Below the lower rack of a mobile robot, a skirt hides wiring and lamps along each long side. Heights here are measured down from the top of the rack's 30 mm tube, lengths from the vehicle's middle. The tube is straight for 494 mm each way and has M4 threads at 15 mm, at 215 and 440 mm on both sides. A cabinet panel 400 mm long hangs down to 70 mm in the middle, and a bar behind the joint offers M4 threads at 80 mm, at 0 and 183 mm either side. A marker lamp with a lens of 84 × 18 mm belongs at 102 mm, 364 mm to the right. It has two M3 threads, 48 mm to each side of the lens's middle, the left one 10 mm below it and the right one 10 mm above. Safety scanners look out underneath and need everything below 140 mm free. 240 a year.

The skirt carries nothing but a lamp, so it is a flat cover of 1.52 mm DC01, cut by laser and powder coated.

It is 906 mm long and stays on the straight part of the tube. Its top edge lies 3 mm below the tube's top. Its lower edge is at 120 mm, 20 mm clear of the scanners' view.

The cabinet panel takes the middle of the same plane, so the skirt is cut away there, 401 mm wide, with 0.5 mm of gap all round. This leaves a strip 49.5 mm high, which would be limp by itself. Three screws into the bar behind tie it to the cabinet panel.

The lamp's opening is 85 × 19 mm, half a millimetre larger than the lens on each side. A long thin sheet would bend in a tumbler, so its edges are broken by 0.3 mm with a brush. The lower edge runs straight from end to end, and only the lamp has holes near it, as nothing else on the vehicle passes or is fastened there.

CAD program (CadQuery, mm):

```python
"""Deck skirt, seen from outside. x runs from the vehicle's middle; y is the height above the floor, where the top of the rack's tube lies at 490."""

import cadquery as cq

SKIN = 1.52
EDGE_BREAK = 0.3  # brushed onto the cut edges of covers and large plates, before they are coated
TUBE = 30
CLEAR = {2.5: 2.9, 3: 3.4, 4: 4.5, 5: 5.5, 6: 6.6, 8: 9, 10: 11}  # clearance holes
LAMP_LENS, LAMP_SCREWS = (84, 18), [(-48, -10), (48, 10)]
DECK_TOP = 490
CABINET_X = 200
CABINET_FOOT = 420
SKIRT_X, SKIRT_FOOT, SKIRT_LAMP = 453, 370, (364, 388)
SKIRT_SCREWS_X, JOINT_BAR_X, JOINT_BAR_Z = (-440, -215, 215, 440), (-183, 0, 183), 10


def window(sheet, at, size, r=2):
    """A rounded opening in the sheet at hand."""
    opening = cq.Sketch().rect(*size).vertices().fillet(r)
    return sheet.cut(cq.Workplane("XY", origin=(*at, 0)).placeSketch(opening).extrude(SKIN))


def pierce(sheet, d, points):
    return sheet.cut(cq.Workplane("XY").pushPoints(points).circle(d / 2).extrude(SKIN))


def break_edges(sheet):
    """Breaks the outline and the openings of a sheet on both its faces; round holes are left."""
    return sheet.faces("|Z").edges().filter(lambda edge: not edge.IsClosed()).chamfer(EDGE_BREAK)


def lamp_screws(at):
    return [(at[0] + u, at[1] + v) for u, v in LAMP_SCREWS]


def lamp_opening(sheet, at):
    sheet = window(sheet, at, (LAMP_LENS[0] + 1, LAMP_LENS[1] + 1), 5)
    return pierce(sheet, CLEAR[3], lamp_screws(at))


def joint_bar_screws(side):
    return [(x, CABINET_FOOT + side * JOINT_BAR_Z) for x in JOINT_BAR_X]


def skirt_screws():
    return [(x, DECK_TOP - TUBE / 2) for x in SKIRT_SCREWS_X]


def make_deck_skirt():
    top = DECK_TOP - 3
    notch_x, notch_foot = CABINET_X + 0.5, CABINET_FOOT - 0.5
    skirt = (
        cq.Workplane("XY")
        .polyline([
            (-SKIRT_X, SKIRT_FOOT),
            (SKIRT_X, SKIRT_FOOT),
            (SKIRT_X, top),
            (notch_x, top),
            (notch_x, notch_foot),
            (-notch_x, notch_foot),
            (-notch_x, top),
            (-SKIRT_X, top),
        ])
        .close()
        .extrude(SKIN)
    )
    skirt = lamp_opening(skirt, SKIRT_LAMP)
    skirt = pierce(skirt, CLEAR[4], skirt_screws() + joint_bar_screws(-1))
    return break_edges(skirt)


result = make_deck_skirt()
```
